- Holds a thread tensioner upright on the bed of a sewing head.
- Datum: the bed's flat pad, and the vertical plane against which the tensioner's post seats.
- The post is level, 20 mm above the pad, and points away from the bracket. Its M4 end reaches 7.5 mm behind the seating plane and takes a nut 3.2 mm thick, 7 mm across flats.
- The tensioner's discs are 20 mm across.
- The pad has one M4 thread, 14 mm behind the seating plane. Its screw has an 8 mm head and is driven from above.
- The running thread pulls with up to 10 N.
- Annual quantity: 400.

Two faces at right angles, each with one hole, call for a bent strip. I cut it from 3 mm DC01 sheet, 16 mm wide, bend it once and nickel plate it.

The thread's 10 N acts 20 mm up, so the strip bends at 10 × 20 / (16 × 3² / 6) = 8 MPa. The thickness is there for stiffness and to give the post a firm seat.

The foot is 20 mm long and the upright 27 mm high. Both holes are 4.5 mm, which lets the fitter shift the tensioner a little. The inside bend radius is 3 mm, equal to the thickness, and the nearer hole's edge starts 5.75 mm beyond the bend, so bending doesn't pull it oval.

The post's end stops 2.5 mm short of the screw head's edge, seen from above, so a driver reaches the screw with the tensioner in place.

The model, in CadQuery:

```python
"""Tension bracket."""

import cadquery as cq

LOW_L, LOW_H, LOW_W, LOW_T, LOW_R = 20, 27, 16, 3, 3
LOW_SCREW, LOW_POST = (0, 14, 3), (0, 0, 20)

bracket = (
    cq.Workplane("YZ")
    .polyline([(0, 0), (LOW_L, 0), (LOW_L, LOW_T), (LOW_T, LOW_T), (LOW_T, LOW_H), (0, LOW_H)])
    .close()
    .extrude(LOW_W / 2, both=True)
)

# The bend, inside and outside
bracket = bracket.edges(cq.selectors.NearestToPointSelector((0, LOW_T, LOW_T))).fillet(LOW_R)
bracket = bracket.edges(cq.selectors.NearestToPointSelector((0, 0, 0))).fillet(LOW_R + LOW_T)

bracket = bracket.copyWorkplane(cq.Workplane("XY", origin=LOW_SCREW)).hole(4.5, 4)
bracket = bracket.copyWorkplane(cq.Workplane("XZ", origin=LOW_POST)).hole(4.5, 4)

result = bracket
```
